A valve fills sample bottles through a hole in its floor plate, and this lining keeps the liquid off the plate and forms the seat for the plug. Heights count from the plate's joint face. The plate's bore is a dish from 46 mm across at +1.8 to 19.3 mm at −1.7, a cone to 15 mm at −14.2, then straight to −46.

The shut plug is a PTFE cone of 10° a side, 13.8 mm across at +2.3 and 6.2 mm at −19.2. It presses down with up to 600 N and lifts 3 mm. The body's lining presses at +4.8, on 69.8 mm. The bottle adapter presses at −49.5, inside a 26 mm O-ring. A 250 ml bottle must fill within 5 s at 1 bar, and the floor must drain. Liquids are dilute acids and alkalis at 5 to 80 °C. Make 1,000 a year, without fluoroplastic moulding.

I mould this lining in polypropylene, through the plate, so that a flare at each end locks it in place. The upper flare is 3 mm thick and the lower one 3.5 mm, and both serve as gaskets.

The seat is a cone that matches the plug, 15 mm long, from 13.3 mm down to the 8 mm outlet. Seen from above it is a ring of 88 mm², so 600 N gives at most 6.8 MPa. A land only 5 mm long would have 25 mm² and take 24 MPa, too much for warm polypropylene. Creep at 80 °C still has to be tested.

At 3 mm lift the gap is 3 × sin 10° = 0.52 mm, about 12 mm² at the lower edge. That passes 0.12 l/s at 1 bar and fills the bottle in about 2 s.

Above the seat a dish 4 mm deep slopes in from 44 mm, so the floor drains into the outlet. The cone is open to the top, and one straight core can form it.

CAD program (CadQuery, mm):

```python
"""Seat lining."""

from math import radians, tan
import cadquery as cq

FIT = 0.1
BLOCK_H = 64
LINER = 3.5
FLARE = 3
RECESS_D = 70
RECESS_DEPTH = 7
JOINT_Z = BLOCK_H / 2 - RECESS_DEPTH + FLARE
SPIGOT_D = RECESS_D - 2 * FIT
SQUEEZE = 0.8  # gap between plate and body, with the upper flare drawn hand-tight; the plate is torqued and retightened within it, before metal meets metal
BOSS_END, NOSE_D = -46, 26
DISH_D, DISH_DEPTH = 44, 4  # the chamber's floor is an open dish that drains to the seat
OUTLET, SEAT_L, SEAT_ANGLE = 8, 15, 10  # the seat is a long land, on which hot PTFE bears the spring; at full lift it opens a gap of 0.5
PLATE_Z = -BLOCK_H / 2 - SQUEEZE
PLATE_SPIGOT = -JOINT_Z - FLARE - PLATE_Z
DISH_TOP = PLATE_SPIGOT + FLARE
SEAT_TOP = DISH_TOP - DISH_DEPTH
SEAT_END = SEAT_TOP - SEAT_L
SEAT_R = OUTLET / 2 + SEAT_L * tan(radians(SEAT_ANGLE))
NOSE_END = BOSS_END - LINER

PLATE_BORE = [(DISH_D / 2 + 1, PLATE_SPIGOT), (SEAT_R + FLARE, SEAT_TOP - 2.5), (OUTLET / 2 + LINER, SEAT_END), (OUTLET / 2 + LINER, BOSS_END)]
SEAT_BORE = [(DISH_D / 2, DISH_TOP), (SEAT_R, SEAT_TOP), (OUTLET / 2, SEAT_END), (OUTLET / 2, NOSE_END)]

lining = (
    cq.Workplane("XZ")
    .polyline([*SEAT_BORE, (NOSE_D / 2 - 0.5, NOSE_END), (NOSE_D / 2, NOSE_END + 0.8), (NOSE_D / 2, BOSS_END), *PLATE_BORE[::-1],
               (SPIGOT_D / 2, PLATE_SPIGOT), (SPIGOT_D / 2, DISH_TOP)])
    .close()
    .revolve(360, (0, 0, 0), (0, 1, 0))
)

result = lining
```
